A 20 W motor drives a plate shaker's crankshaft through a round belt. Design the pulley on the crankshaft. It should halve the motor's 2,500 rpm to 1,250.

Datum is the face that the pulley stands on, the top of a counterweight, on the shaft's axis.

- Shaft: 15.98 mm across up to height 16.5, with a flat along it 7 mm from the axis.
- Belt: polyurethane, 3 mm round, its centre at height 3.5. On the motor's pulley the belt's centre runs on a 25 mm circle, 99.3 mm away.
- Above: screw heads on an orbiting plate come down to height 15 and pass over the shaft's surroundings.

At full power the belt drives with 20 W / 262 rad/s / 12.5 mm = 6 N. The pulley must come off with hand tools. It works in a dry, closed base for 10,000 hours, and we make 600 machines a year.

Half the speed needs twice the belt circle, so the belt's centre runs on 50 mm. The pulley is turned from aluminium bar, which suits 600 a year and a driving pull of only 6 N.

The rim is 53 mm across and 7 mm high, with the groove in its middle to meet the belt's height of 3.5 mm. The groove is 4 mm wide with a round bottom on 47 mm, so the 3 mm belt rests on the bottom, level with the rim. A flange of 1.5 mm is left on each side.

A 28 mm hub rises above the rim to 14 mm, 1 mm below the passing screw heads. It gives the set screw a place that a key can reach: an M4 hole at height 10.5, clear of rim and belt. The screw bears on the shaft's flat, so the pulley cannot creep round. The wall there is 6 mm thick, enough thread for a 6 mm screw that stays below the surface. The bore is 16 mm.

CAD program (build123d, mm):

```python
"""Shaft pulley."""

from build123d import *

AFT = (0, 1, 0)
ON = (Align.CENTER, Align.CENTER, Align.MIN)
CUT = Mode.SUBTRACT


def seat(at, out):
    return Location(Plane(at, z_dir=out))


COLLAR_D = 16
PULLEY_RIM = 7
PULLEY_H = 14
PULLEY_SCREW = 10.5
BELT_D = 3
SHAFT_PULLEY = (50, COLLAR_D, 28)


def make_pulley(pitch, bore, hub):
    with BuildPart() as pulley:
        Cylinder(pitch / 2 + 1.5, PULLEY_RIM, align=ON)
        Cylinder(hub / 2, PULLEY_H, align=ON)
        with BuildSketch(Plane.XZ):
            with Locations(((pitch - BELT_D) / 2, PULLEY_RIM / 2)):
                SlotOverall(10, 4, align=(Align.MIN, Align.CENTER))
        revolve(axis=Axis.Z, mode=CUT)
        Hole(bore / 2)
        with Locations(seat((0, 0, PULLEY_SCREW), AFT)):
            Cylinder(4 / 2 if bore > 8 else 3 / 2, hub / 2, align=ON, mode=CUT)
    return pulley.part


result = make_pulley(*SHAFT_PULLEY)
```
